Stretch film 500 mm wide is led over free-running idlers that stand upright between two plates, 557 mm apart. The idler's body turns on two 608 bearings (8 x 22 x 7 mm). They sit on fixed pins whose 12 mm shoulders rise 12 mm from each plate and touch only the inner rings. Film pulled with 100 N may double back round it, which makes 200 N spread along its length. It must start easily and not mark the film. Two per machine come to 800 a year. The nearest neighbour, a rubber-covered brake roller 76 mm across, leaves 33.7 mm of free space round a body 25 mm across.

Low inertia and a smooth surface point to drawn aluminium tube, 25 mm across with a 2 mm wall. It is sawn to length, and weighs about 0.21 kg, a third of the same tube in steel.

The length is 557 − 2 × 12 = 533 mm, so each end is flush with its bearing and 12 mm clear of the plate. The 21 mm bore is opened on a lathe to 21.98 mm for 7 mm at each end, with a boring tool that leaves a square shoulder. That gives the outer ring 0.02 mm of interference and a shoulder of about 0.5 mm to stop against, and leaves a 1.5 mm wall. No end caps are needed.

Under 200 N spread over 526 mm between the bearings, the tube bends by 5 × 200 × 526³ / (384 × 69,000 × 9,628) = 0.6 mm, at 17 MPa. The film tolerates that.

The part in CadQuery (millimetres):

```python
"""Idler tube."""

import cadquery as cq

SEAT_FIT = 0.02
SOLE_Z = 48
SOLE_T = 8
TOP_Z = 613
SOLE_TOP = SOLE_Z + SOLE_T
TUBE_D = 25
TUBE_WALL = 2
PIN_H = 12
BEARINGS = {608: (8, 22, 7), 6004: (20, 42, 12), 6005: (25, 47, 12), 6203: (17, 40, 12), 6204: (20, 47, 14)}


def bearing_seat(number):
    """The diameter and depth of the bore that takes a bearing."""
    return BEARINGS[number][1] - SEAT_FIT, BEARINGS[number][2]


def tube_length(d, wall, length):
    return cq.Workplane("XY").circle(d / 2).circle(d / 2 - wall).extrude(length)


seat, depth = bearing_seat(608)
length = TOP_Z - SOLE_TOP - 2 * PIN_H
tube = (
    tube_length(TUBE_D, TUBE_WALL, length)
    .faces("<Z").workplane().hole(seat, depth)
    .faces(">Z").workplane().hole(seat, depth)
)

result = tube
```
